Inside a prosthetic hand, a small gearmotor closes the fingers through one gear pair. This is the driving gear.

- Datum: the gearhead's face, z = 0, on the motor's axis.
- Motor shaft: 5 mm with a flat 2 mm from its axis, ending at z 7.8. It may carry torque but no side load.
- Driven sector: module 0.7, 70 teeth for the full circle, profile shift -0.3, from z 5.2 to 11.2, centre distance 29.4 mm. The ratio is 5:1.
- Plain bushes are fitted at z 1 to 5, bore 8 mm, and at z 14.6 to 18.6, bore 5 mm.
- A moving link crosses between z 11.4 and 14.4, with a slot 6.6 mm wide round this part.
- Torque 1.65 N m rated, 3.1 N m at the last squeeze.
- 25 a year.

The ratio asks for 14 teeth. So few would be undercut at the root, so the profile is shifted by +0.3, which the sector's -0.3 cancels at the same centre distance.

At 3.1 N m the teeth carry 3.1 / 0.0049 = 633 N on a 6 mm face. That calls for 42CrMo4, hobbed, hardened, and ground on its journals.

A journal on either side takes the side load off the gearhead. With the pressure angle the load is 673 N: about 416 N on the 8 mm journal and 257 N on the 5 mm one, some 13 MPa in each bush. The far journal is slim because the link's slot passes round it, with 0.8 mm to spare on each side.

The shaft enters a blind D-shaped socket, 7 mm deep, with 0.06 mm of play, which lets it drive without steering the gear. Plain 0.8 mm radii in the socket's two corners would take that play away: the sharp edges of the shaft's flat would foul them by 0.02 mm. So each radius is moved out until its centre is level with the shaft's edge, 1.5 mm from the middle of the flat. The edge then has at least 0.03 mm all round, and the shaft goes in as bought. The tooth root keeps 1.5 mm of steel over these reliefs, and the larger journal 1.2 mm. The root is 8.5 mm across, so the hob runs out over the 7.97 mm journal without touching it.

The part in CadQuery (millimetres):

```python
"""Grip pinion."""

import math
import cadquery as cq

GRIP_MOTOR_SHAFT = (5, 2)
GRIP_BUSHES = ((8, 10), (5, 7))
PILOT_L, SOCKET_DEEP, SOCKET_PLAY, END_PLAY, RUNNING = 1, 7, 0.06, 0.2, 0.03
PALM_PLATES = (-12.8, 19)
GRIP_MODULE = 0.7
GRIP_TEETH = (14, 70)
GRIP_SHIFT = 0.3
SECTOR_Z = (24.2, 30.2)
BRIDGE_Z = (33.6, 37.6)
LEAD_IN = 0.3


def polar(radius, angle, about=(0, 0)):
    return about[0] + radius * math.cos(math.radians(angle)), about[1] + radius * math.sin(math.radians(angle))


BACKLASH = 0.05


def gear(module, teeth, shift, z0, z1):
    """An involute gear between two heights, 20 degrees, with a tooth on +X."""
    pitch = module * teeth / 2
    base, root, tip = pitch * math.cos(math.radians(20)), pitch + (shift - 1.25) * module, pitch + (shift + 1) * module
    involute = lambda r: math.tan(a := math.acos(min(base / r, 1))) - a
    half = lambda r: math.degrees((module * (math.pi / 2 + 2 * shift * math.tan(math.radians(20))) - BACKLASH) / (2 * pitch) + involute(pitch) - involute(r))
    radii = [root + (tip - root) * k / 4 for k in range(5)]
    profile = cq.Workplane("XY", origin=(0, 0, z0)).moveTo(*polar(root, -half(root)))
    for at in (360 * k / teeth for k in range(teeth)):
        rise, fall = [polar(r, at - half(r)) for r in radii], [polar(r, at + half(r)) for r in radii[::-1]]
        profile = (
            profile.spline(rise[1:], includeCurrent=True)
            .threePointArc(polar(tip, at), fall[0])
            .spline(fall[1:], includeCurrent=True)
            .threePointArc(polar(root, at + 180 / teeth), polar(root, at + 360 / teeth - half(root)))
        )
    return profile.close().extrude(z1 - z0)


GRIP_PINION = (GRIP_MODULE, GRIP_TEETH[0], GRIP_SHIFT, GRIP_BUSHES, GRIP_MOTOR_SHAFT, [z - PALM_PLATES[1] for z in (*SECTOR_Z, BRIDGE_Z[1])])
SOCKET_Z = (PILOT_L + END_PLAY, PILOT_L + END_PLAY + SOCKET_DEEP)

RELIEF_R = 0.8  # at each end of the socket's flat, for a 1.5 mm mill


def shaft_socket(d, flat):
    """A round section with one flat, toward +X, and play all round the shaft; the reliefs clear the sharp edges of the shaft's flat."""
    bore, wall, edge = (d + SOCKET_PLAY) / 2, flat + SOCKET_PLAY / 2, math.sqrt(d * d / 4 - flat * flat)
    x = wall - RELIEF_R
    reach, way = math.hypot(x, edge), math.degrees(math.atan2(edge, x))
    end = way + math.degrees(math.acos((bore**2 + reach**2 - RELIEF_R**2) / (2 * bore * reach)))  # where a relief meets the bore
    return (
        cq.Workplane("XY", origin=(0, 0, SOCKET_Z[0]))
        .moveTo(wall, -edge)
        .lineTo(wall, edge)
        .threePointArc(polar(RELIEF_R, way, (x, edge)), polar(bore, end))
        .threePointArc((-bore, 0), polar(bore, -end))
        .threePointArc(polar(RELIEF_R, -way, (x, -edge)), (wall, -edge))
        .close()
        .extrude(SOCKET_Z[1] - SOCKET_Z[0])
    )


def pinion(module, teeth, shift, bushes, shaft, levels):
    (near, far), (low, high, end) = ((bore - RUNNING) / 2 for bore, _ in bushes), levels
    near_journal = (
        cq.Workplane("XY", origin=(0, 0, SOCKET_Z[0]))
        .circle(near)
        .extrude(low - SOCKET_Z[0])
        .faces("<Z")
        .edges()
        .chamfer(0.2)
    )
    far_journal = (
        cq.Workplane("XY", origin=(0, 0, high))
        .circle(far)
        .extrude(end - high)
        .faces(">Z")
        .edges()
        .chamfer(LEAD_IN)
    )
    return (
        gear(module, teeth, shift, low, high)
        .union(near_journal)
        .union(far_journal)
        .cut(shaft_socket(*shaft))
    )


result = pinion(*GRIP_PINION)
```
